This short tube joins a prosthetic shin to a foot that can slide and turn a little. 2000 a year. Heights are from the foot's mounting face.

- Above: a clamp for standard 34 mm tube grips from 52 to 74 mm, where the tube ends.
- Inside: the foot's spindle, 24.95 mm across up to 66 mm, on a flange whose top is at 6 mm and whose root fillet ends at 9. It runs in two composite bushes 25 × 28 × 15 mm.
- A 5 × 32 mm cross pin through the spindle at 60.5 mm must end the movement: from rest the tube may sink 5 mm, and turn 8° either way.
- Outside: a rubber cushion is bonded under a face at 29 mm, between 34.2 and 43 mm diameter. It pushes the tube up.

A hard step brings 1476 N and 261 N m. The tube stands in rain.

The two bushes turn the 261 N m into a pair of forces, so they should be far apart. At 14 to 29 and 42 to 57 mm their centres are 28 mm apart: 9.3 kN each, or 25 MPa on 25 × 15 mm.

Both are pressed in from below, and the upper one stops on a step at 57 mm. Round them the wall is 3.0 mm, where the full moment gives about 126 MPa in 7075. Above the step the bore narrows to 25.6 mm and the wall grows to 4.2 mm, because the clamp squeezes there and the pin's windows weaken it.

The bushes' seat is bored to 28 H7, which is 28.00 to 28.02 mm, measured after anodising. With walls of up to 1.505 mm they close to 24.99 mm at the least, 0.04 mm over the spindle. The clamp squeezes the upper one from 52 mm up. Its M6 bolt pulls with about 8.3 kN at 10 N m, and 2 × 8.3 kN on 34 × 22 mm is 22 MPa, which closes the tube's wall and the bush's steel by 0.02 to 0.03 mm. A seat of 27.97 mm would leave only 0.01 mm for that, and the spindle could jam.

Each window is 10 mm high, the pin plus 5 mm, and 9.5 mm wide, which stops the pin's ends at 8°. They lie inside the clamp, out of the rain.

A 43 mm shoulder from 29 to 35.5 mm gives the cushion its face, and is as wide as the cushion is there. At 42 mm the cushion's rim would hang over by 0.5 mm all round and an eighth of the bond would be lost. The lower end at 13.5 mm stays clear of the flange when the tube sinks. It is turned from bar, the windows are milled, and it is anodised in its natural colour.

The model, in CadQuery:

```python
"""Pylon."""

import math
import cadquery as cq

LEAD = 0.4  # lead-in chamfer
LOWER_ROOT = -230.5
ANKLE_FOOT = -315
PYLON_D, PYLON_PLAY = 34, 0.05
PYLON_SEAT = 10.5  # the tube ends this far below LOWER_ROOT, a level inside the clamp; that and ANKLE_FOOT, the foot's mounting face, are heights from the knee's axis
SHOCK, TWIST = 5, 8
ANKLE_BUSH = 28  # the bushes' seat is 28 H7, measured after anodising
ANKLE_BUSH_L = 15
ANKLE_BUSHES = (14, 42)
ANKLE_PIN_D, ANKLE_PIN_L, ANKLE_PIN_Z = 5, 32, 60.5  # its ends stop in two windows of the pylon, inside the clamp
ANKLE_WINDOW = (ANKLE_PIN_D + ANKLE_PIN_L * math.sin(math.radians(TWIST)), ANKLE_PIN_D + SHOCK)
BULB_TOP = 29
SHOULDER_D = 43  # as wide as the cushion's bonded face
SHOULDER_TOP = 35.5
TUBE_R, PYLON_BORE, PYLON_END, PYLON_TOP = (PYLON_D - PYLON_PLAY) / 2, ANKLE_BUSH, ANKLE_BUSHES[0] - 0.5, LOWER_ROOT - ANKLE_FOOT - PYLON_SEAT
PYLON_THROAT, PYLON_STEP = 25.6, ANKLE_BUSHES[1] + ANKLE_BUSH_L  # above the bushes the wall is thicker, for the windows and the clamp
PYLON = [(PYLON_BORE / 2, PYLON_END + LEAD), (PYLON_BORE / 2 + LEAD, PYLON_END), (TUBE_R - 1, PYLON_END), (TUBE_R, PYLON_END + 2), (TUBE_R, BULB_TOP), (SHOULDER_D / 2, BULB_TOP),
         (SHOULDER_D / 2, SHOULDER_TOP - 1), (SHOULDER_D / 2 - 1, SHOULDER_TOP), (TUBE_R, SHOULDER_TOP), (TUBE_R, PYLON_TOP - LEAD), (TUBE_R - LEAD, PYLON_TOP),
         (PYLON_THROAT / 2 + LEAD, PYLON_TOP), (PYLON_THROAT / 2, PYLON_TOP - LEAD), (PYLON_THROAT / 2, PYLON_STEP + LEAD), (PYLON_BORE / 2, PYLON_STEP)]


windows = (
    cq.Workplane("XY")
    .box(ANKLE_WINDOW[0], 2 * PYLON_D, ANKLE_WINDOW[1])
    .edges("|Y")
    .fillet(ANKLE_PIN_D / 2 - 0.1)
    .translate((0, 0, ANKLE_PIN_Z + SHOCK / 2))
)

pylon = (
    cq.Workplane("XZ")
    .polyline(PYLON)
    .close()
    .revolve(360, (0, 0, 0), (0, 1, 0))
    .cut(windows)
)

result = pylon
```
